Before a pool cleaner goes into the water, its owner screws a cap on the charging socket. Please design that cap.

Heights are from the top face of the socket's fixing nut. The socket's M20 x 1.5 thread stands 11 mm above it and ends in a flat rim, 14 mm inside and 18.4 outside. A loose silicone disc, 18.8 diameter and 3.5 thick, stays in the cap and seals on that rim; it wants 0.5 mm of squeeze. The dish round the socket is 30 mm across at its foot and widens upward.

It must keep out water at 0.3 bar, turn with wet fingers, resist chlorine, and take a 1.6 mm tether on top. We need 60,000 a year.

The squeeze should not depend on the owner's hand, so the cap stops on the nut. Its inside is 14 mm deep; less the 3.5 mm disc that leaves 10.5 for a socket 11 high, which is the 0.5 asked for.

The thread runs 11.5 mm deep. Beyond it the bore stays at 18.5, so the 18.8 disc holds itself in. At 0.3 bar the water pushes on the 2 mm top with only 8 N, and toward the seal.

Polypropylene resists pool chemicals and runs smoothly on the thread. The cap is moulded on a plain core at the thread's minor size and then tapped, which saves an unscrewing core in the tool.

Twenty-four ribs, 11 mm high, give grip and bring it to 26.2 mm across, inside the dish. A 4 mm stud on top holds the tether. A plain stud narrows toward its tip, to leave the mould, and a loop slips off it; so this one ends in a head 5.5 mm across and about 1 mm thick. The stud is moulded plain, 4 mm above the top; once the tether's loop is on, the upper 2.2 mm is formed over with heat into the head. That leaves a neck of 1.8 mm, on which the 1.6 mm tether can turn.

CAD program (CadQuery, mm):

```python
"""Socket cap."""

import cadquery as cq

DRAFT = 0.7
SOCKET_THREAD = (20, 1.5)
CAP_DEPTH = 14
CAP_THREAD_L = 11.5

r, minor = SOCKET_THREAD[0] / 2, (SOCKET_THREAD[0] - SOCKET_THREAD[1]) / 2

# thread M20 x 1.5, tapped
cap = (
    cq.Workplane("XZ")
    .polyline([
        (r, 0), (12.4, 0), (12, 16), (0, 16), (0, CAP_DEPTH),
        (minor - 0.05, CAP_DEPTH), (minor, CAP_THREAD_L), (r, CAP_THREAD_L),
    ])
    .close()
    .revolve(360, (0, 0, 0), (0, 1, 0))
    .faces(">Z").edges().fillet(1.5)
)

ribs = cq.Workplane("XY").polarArray(12.4, 0, 360, 24).rect(1.4, 1.5).extrude(11, taper=DRAFT)

# stud of the tether, moulded plain to 4 above the top
stud = cq.Workplane("XY", origin=(0, 0, 15.5)).circle(4 / 2).extrude(3, taper=3)

# its head, formed over with heat once the loop is on
head = cq.Workplane("XY", origin=(0, 0, 17.8)).circle(5.5 / 2).extrude(1)

result = cap.union(ribs).union(stud).union(head)
```
